- Carries one guide roller of a lift mast, and a bronze pad that guides sideways.
- It stands on a steel web, 16 or 20 mm thick, with a 25 mm hole. The facing web is 44 mm away.
- Roller bearing: 45 x 123 x 30 mm, kept by a DIN 471 circlip.
- Pad: head 32 mm across and 6 high, on an M20 x 1.5 shank 15 mm long. It rubs on the facing web and is adjustable by 2.5 mm either way. It is set and locked from behind the stub's own web, once the mast is together.
- Worst roller load: 23 kN radially, with the mast fully raised.
- Eight per truck, 1,200 a year.

Everything shares one axis, so this is a turned part in S355, which also welds well.

A 24.9 mm spigot, 14 mm long, finds the hole and stays below the web's far side, where its rim is welded. A 56 mm collar, 6 mm high, spaces the roller off the web and takes the main weld all round. The 45 mm seat follows, then the circlip's groove. With 23 kN acting 15 mm from the seat's root, bending there is about 39 MPa.

The stub ends 41 mm from its web, 3 mm short of the facing one. A recess in its end takes the pad's head, so the pad can be screwed in as well as out. Behind it lies the M20 x 1.5 thread, and from there an M12 thread runs out through the spigot. A key reaches the pad through it, and an M12 screw then locks the pad.

The part in build123d (millimetres):

```python
"""Roller stub."""

from build123d import *

DOWN = (0, 0, -1)
STANDING = (Align.CENTER, Align.CENTER, Align.MIN)
PITCH = {3: 0.5, 4: 0.7, 5: 0.8, 6: 1, 8: 1.25, 10: 1.5, 12: 1.75, 14: 2, 16: 2, 20: 2.5, 24: 3}
PLUG_D = 24.9
RAIL_T = 16
MAST_ROLLER = (45, 123, 30)
STUB_COLLAR, STUB_L, STUB_SPIGOT = 6, 41, RAIL_T - 2
PAD_D = 32
PAD_HEAD = 6
PAD_THREAD = 20
PAD_PITCH = 1.5
PAD_SHANK = 15


def outline(*corners, mode=Mode.ADD):
    """A polygon; a third number rounds that corner."""
    face = Face(Wire.make_polygon([c[:2] for c in corners]))
    for c in corners:
        if len(c) > 2:
            face = face.fillet_2d(c[2], [face.vertices().sort_by_distance((c[0], c[1], 0))[0]])
    add(face if face.normal_at().Z > 0 else -face, mode=mode)


def turned(start, *steps, bore=(), edge=0.6):
    """The half section of a turned piece from z = start: (diameter, up to z) outside and inside. Edges get a lead-in, grooves stay sharp."""
    def side(rows, out):
        points, z = [], start
        for k, (d, to) in enumerate(rows):
            for other, at, way, beyond in ((k - 1, z, 1, rows[:k]), (k + 1, to, -1, rows[k + 1:])):
                drop = out * (d - rows[other][0]) / 2 if beyond else 9
                groove = any(out * (far - d) >= 0 for far, _ in beyond)
                cut = edge and d and drop > 2 * edge and not groove and to - z > 2 * edge
                points += [(d / 2 - out * edge, at), (d / 2, at + way * edge)][::way] if cut else [(d / 2, at)]
            z = to
        return points
    outline(*side(steps, 1), *reversed(side(list(bore) or [(0, steps[-1][1])], -1)))


def aim(point, way, x=None):
    """A place whose z points that way."""
    return Plane(point, x_dir=x, z_dir=way).location


def drill(d, depth, way, *spots):
    with Locations(*[aim(p, way) for p in spots]):
        Cylinder(d / 2, depth, align=STANDING, mode=Mode.SUBTRACT)


def tap(d, depth, way, *spots, pitch=None):
    """A blind thread, with the core hole that the tap needs beyond it."""
    pitch = pitch or PITCH[d]
    drill(d, depth, way, *spots)
    drill(round(d - pitch, 1), depth + 2 * pitch, way, *spots)


bore, _, wide = MAST_ROLLER
with BuildPart() as pin:  # its collar is fillet welded all round, and its spigot's rim from behind
    with BuildSketch(Plane.XZ):
        turned(-STUB_SPIGOT, (PLUG_D, 0), (56, STUB_COLLAR), (bore, STUB_COLLAR + wide), (42.5, STUB_COLLAR + wide + 1.85), (bore, STUB_L))
    revolve(axis=Axis.Z)
    drill(PAD_D + 0.5, PAD_HEAD, DOWN, (0, 0, STUB_L))
    tap(PAD_THREAD, PAD_SHANK + 1, DOWN, (0, 0, STUB_L - PAD_HEAD), pitch=PAD_PITCH)
    drill(12, STUB_SPIGOT + STUB_L, DOWN, (0, 0, STUB_L))

result = pin.part
```
